Please design a small shelf that hangs under the drone's hub, beside the battery. It hangs on four M3 threaded posts, 5.5 mm across flats, at ±12 mm across and ±26 mm along from its centre.

On top, between the posts, lies the power module: 17 mm wide, 34 mm long, 10 mm high, 12 g, held with double-sided tape. Below, the holder of the battery socket shares the screws of the two posts at +26 mm. The battery plug, 10 mm high, slides in under the other end, with its top 3 mm below the shelf, so nothing there may hang lower than a button head.

Pulling the plug loads the shelf lengthwise with up to 50 N. The power leads are close, so the part must not conduct. Two a year.

This is a flat plate with four holes, and it should stay one. Phenolic laminate insulates and is routed from the sheet.

The posts set the size. 34 × 62 mm leaves 3.3 mm outside each 3.4 mm hole, and the corners are rounded to 4 mm. The power module is 17 mm wide and fits between the posts, so it needs no extra area.

The plug's 50 N pull runs parallel to the plate, 8 mm below its underside. If the two screws at the holder took it alone, each would press the hole's edge with 25 N / (3 × 1.5 mm) = 5.6 MPa. The pull also bends the plate, with at most 50 N × 8.75 mm = 438 N mm, counted from the middle of its thickness. Across a pair of holes 27.2 mm of width is left, which gives 438 / (27.2 × 1.5² / 6) = 43 MPa. The laminate bears about 100 MPa in bending, so 1.5 mm is thick enough. The underside is plain. At the plug's end only the button heads, 1.65 mm high, stand below it, and the plug passes them with 1.35 mm to spare.

CAD program (CadQuery, mm):

```python
"""Side deck."""

import cadquery as cq

M3_FREE = 3.4
DECK_T = 1.5
SIDE_POST = (12, 26)
SIDE_SIZE = (34, 62)
CORNERS = [(1, -1), (1, 1), (-1, -1), (-1, 1)]


def four(x, y):
    return [(a * x, b * y) for a, b in CORNERS]


deck = (
    cq.Workplane("XY")
    .rect(*SIDE_SIZE)
    .extrude(DECK_T)
    .edges("|Z")
    .fillet(4)
    .faces(">Z")
    .workplane(origin=(0, 0, DECK_T))
    .pushPoints(four(*SIDE_POST))
    .hole(M3_FREE)
)

result = deck
```
